- Carries the force of an air cylinder from its piston to a yoke. Datum: the shoulder that bears on the piston.
- Behind it: an 8.5 mm hole through an 8 mm web, a 6.5 x 1 O-ring to seal it, and an M8 nut 6.8 mm high at 10 N·m. Nothing may reach past 16 mm.
- Ahead: the yoke's underside lies at 107 mm. An M6 x 10 screw comes through its 3 mm floor.
- The rod slides in a 12 mm bronze bush and a U-cup whose free lip is 11.4 mm. Both are slid over the yoke end at assembly.
- The seal's wiper lip, 11.7 mm free, lies at 100.9 mm with the rod in, and at 103 mm when the rear cushion gives 2.1 mm. It must stay on the rod.
- A spanner must hold the rod near the yoke.
- 2.4 kN push at the inner stop, 2.5 kN pull at the outer one. 30 N sideways acts 108 mm from the bush's middle.
- Greased, -20 to +80 °C; 2,000 a year.

Bending is small: 30 N x 108 mm on an 11.96 mm rod is 19 MPa. The thread relief behind the piston spigot is the weak section. At 6.2 mm it has 30 mm², and the nut's 6.3 kN plus the full 2.5 kN pull make about 290 MPa. Cold-drawn 303 yields at 400 MPa, needs no plating and turns easily. After turning, the running diameter is ground.

The yoke end must not cut the seal. A neck of 11 mm passes inside the free lip, and a 20° cone then opens the lip onto the running diameter. The 10 mm spanner flats run 3.5 mm down and end in the cone at 11.36 mm, still inside the lip. With the yoke on, they take only a thin spanner, 3 mm thick; a common one has about 5 mm. A longer neck would let the wiper off the rod: at 103 mm the cone is 11.73 mm, just enough to touch it.

The 8.46 mm spigot carries the O-ring in a 6.9 mm groove, which squeezes it by a fifth in the piston's hole. The M8 end stops at 15.7 mm, 0.9 mm past the nut. At the yoke, 10 mm of M6 thread takes the 7 mm of screw that comes through.

CAD program (FreeCAD, mm):

```python
"""Piston rod."""

import math
import FreeCAD as App
import Part
from FreeCAD import Vector

STROKE = 80
BODY_L = 39.5 + STROKE
RUN_PLAY = 0.04  # off the piston rod, in its bush
EDGE = 0.3  # broken edges
SEAL_LEAD_ANGLE = 20  # between the axis and the cone that opens the rod seal
SEAL_LEAD_SLOPE = math.tan(math.radians(SEAL_LEAD_ANGLE))
SEAT_DEPTH = 5
PILOT_L = 4.5
CUSHION_BASE = 2.5
PAD_H = 2.5  # the cushion's travel before metal meets metal
PISTON_Z = SEAT_DEPTH + PILOT_L + PAD_H
PISTON_L = BODY_L - STROKE - 2 * PISTON_Z
PISTON_HOLE_D = 8.5
ROD_D = 12
ROD_PROUD = 12.5
ROD_Z = PISTON_Z + PISTON_L - CUSHION_BASE
ROD_L = BODY_L + ROD_PROUD - ROD_Z
NECK_D = 11  # carries the spanner flats, and passes inside the rod seal's free lip
NECK_L = 3  # so short that the wiper stays on the rod when the rear cushion gives
ROD_LEAD_L = (ROD_D - RUN_PLAY - NECK_D) / 2 / SEAL_LEAD_SLOPE
SHOULDER_BREAK = 0.15
ROD_THREAD = (6, 1)  # M6
ROD_THREAD_L = 10
ROD_MOUTH_D = 6.3
ROD_DRILL_L = 13
FLATS_AF = 10  # for a 10 mm spanner
FLATS_L = 3.5  # they run out in the cone, still inside the free lip
SPIGOT_THREAD = (8, 1.25)  # M8
SPIGOT_D = PISTON_HOLE_D - RUN_PLAY
SPIGOT_L = 15.7
SPIGOT_PILOT_L = 5.2
SPIGOT_CHAMFER = 0.9
RELIEF_D = 6.2
RELIEF_W = 2.5
SPIGOT_GROOVE_D = 6.9
SPIGOT_GROOVE_W = 1.3
DRILL_POINT = 140


def half_section(*corners):
    """A face through corners (diameter, z), to revolve about z."""
    points = [Vector(d / 2, 0, z) for d, z in corners]
    return Part.Face(Part.makePolygon(points + points[:1]))


def band(inner_d, outer_d, z, width):
    """The half section of a groove or ring from z upward."""
    return half_section((inner_d, z), (outer_d, z), (outer_d, z + width), (inner_d, z + width))


def tapped_hole(top, thread, mouth_d, thread_l, drill_l):
    """The half section of a blind tapped hole, from its chamfered mouth down to the drill's point."""
    d, pitch = thread
    core = d - pitch
    point = core / 2 / math.tan(math.radians(DRILL_POINT / 2))
    return half_section((0, top), (mouth_d, top), (d, top - (mouth_d - d) / 2), (d, top - thread_l), (core, top - thread_l),
                        (core, top - drill_l), (0, top - drill_l - point))


def revolve(section):
    """The solid of a half section turned about z."""
    return section.revolve(Vector(0, 0, 0), Vector(0, 0, 1), 360)


d, thread_d = ROD_D - RUN_PLAY, SPIGOT_THREAD[0]
relief_end, neck = -SPIGOT_PILOT_L - RELIEF_W, ROD_L - NECK_L
# The piston's shoulder is at z = 0
rod = revolve(half_section((0, -SPIGOT_L), (thread_d - 2 * SPIGOT_CHAMFER, -SPIGOT_L), (thread_d, SPIGOT_CHAMFER - SPIGOT_L),
                           (thread_d, relief_end), (RELIEF_D, relief_end), (RELIEF_D, -SPIGOT_PILOT_L), (SPIGOT_D, -SPIGOT_PILOT_L),
                           (SPIGOT_D, 0), (d - 2 * SHOULDER_BREAK, 0), (d, SHOULDER_BREAK), (d, neck - ROD_LEAD_L), (NECK_D, neck),
                           (NECK_D, ROD_L - EDGE), (NECK_D - 2 * EDGE, ROD_L), (0, ROD_L)))
rod = rod.cut(revolve(band(SPIGOT_GROOVE_D, ROD_D, -(SPIGOT_PILOT_L + SPIGOT_GROOVE_W) / 2, SPIGOT_GROOVE_W)))
rod = rod.cut(revolve(tapped_hole(ROD_L, ROD_THREAD, ROD_MOUTH_D, ROD_THREAD_L, ROD_DRILL_L)))
for y in (FLATS_AF / 2, -FLATS_AF / 2 - ROD_D):
    rod = rod.cut(Part.makeBox(2 * ROD_D, ROD_D, FLATS_L, Vector(-ROD_D, y, ROD_L - FLATS_L)))

result = rod
Part.show(result)
```
